Two vacuum pipes meet at clamped flanges with a rubber O-ring between them. This part centres the flanges, sets their gap and carries the O-ring.

Sizes are from the pipe axis and the joint's mid-plane:
- Flange faces land 1.95 mm either side of the mid-plane, ±0.05 mm over the pair. They are flat from 41.2 to 55 mm diameter.
- Each flange has a recess 41.2 mm in diameter and 2.5 mm deep. The two pipe axes must agree within 0.5 mm.
- The O-ring lies on the mid-plane: free bore 42 mm, cord 5.33 mm. It must sit stretched by 1 to 5%, stay on in handling and come off by hand.
- The gas opening is 40 mm, at most 0.2 mm under.
- Clamp force is up to 1.5 kN, all of which may reach this part.
- Service is 1e-8 mbar, with bakes at 150 °C and solvent wiping. The part is reused when the rubber is renewed.
- 20,000 a year.

The flanges must land on something that neither creeps nor marks, so I turn the ring from 304 stainless tube. One grip for all faces keeps lips and bore true.

A 3.9 mm web forms the stop. Its thinnest wall, 1.4 mm behind the groove, sees 1500 N / 182 mm² = 8.2 MPa directly, and under 30 MPa with bending.

A lip of 41 mm diameter on each side enters the recess with 0.2 mm of play. The 40 mm bore leaves it only 0.5 mm of wall, so it must carry no clamp force: at 8 mm overall height, each lip ends 0.45 mm short of the recess floor. The 0.1 mm corner radius at its foot stops at 41.2 mm, where the flange face begins.

The groove has a 2.7 mm radius and a 42.8 mm root, which stretches the O-ring 1.9%. The web's 44 mm rims stand 0.6 mm above that root. At about 44.5 mm they would become knife edges. Small chamfers ease the lips into the recesses.

CAD program (CadQuery, mm):

```python
"""Centering ring."""

import math

import cadquery as cq

LIP_D = 41  # ISO 2861 KF40: each lip enters a flange's 41.2 x 2.5 recess
BORE_D = 40
HEIGHT = 8
WEB_T = 3.9  # ISO 2861: the flanges stop on the web, which limits the squeeze
WEB_D = 44
ROOT_D = 42.8  # bottom of the groove: it stretches the O-ring 1.9%
GROOVE_R = 2.7  # a little over half the cord, finished to Ra 0.8
CORNER_R = 0.1
LEAD_IN = 0.15  # chamfer outside each lip
EDGE_BREAK = 0.1  # mouths of the bore and rims of the web


def circles(diameter, span):
    """Filter for the two round edges of that diameter which lie span apart, either side of the middle."""
    return lambda e: (
        e.geomType() == "CIRCLE"
        and abs(2 * e.radius() - diameter) < 0.01
        and abs(2 * abs(e.Center().z) - span) < 0.01
    )


# half the width of the groove where it opens through the rim of the web
groove_z = math.sqrt(GROOVE_R**2 - (ROOT_D / 2 + GROOVE_R - WEB_D / 2) ** 2)

ring = (
    cq.Workplane("XZ")
    .moveTo(BORE_D / 2, -HEIGHT / 2)
    .lineTo(LIP_D / 2, -HEIGHT / 2)
    .lineTo(LIP_D / 2, -WEB_T / 2)
    .lineTo(WEB_D / 2, -WEB_T / 2)
    .lineTo(WEB_D / 2, -groove_z)
    .threePointArc((ROOT_D / 2, 0), (WEB_D / 2, groove_z))  # groove
    .lineTo(WEB_D / 2, WEB_T / 2)
    .lineTo(LIP_D / 2, WEB_T / 2)
    .lineTo(LIP_D / 2, HEIGHT / 2)
    .lineTo(BORE_D / 2, HEIGHT / 2)
    .close()
    .revolve(360, (0, 0, 0), (0, 1, 0))
)
ring = ring.edges().filter(circles(LIP_D, WEB_T)).fillet(CORNER_R)
ring = ring.edges().filter(circles(WEB_D, WEB_T)).fillet(EDGE_BREAK)
ring = ring.edges().filter(circles(LIP_D, HEIGHT)).chamfer(LEAD_IN)
ring = ring.edges().filter(circles(BORE_D, HEIGHT)).chamfer(EDGE_BREAK)

result = ring
```
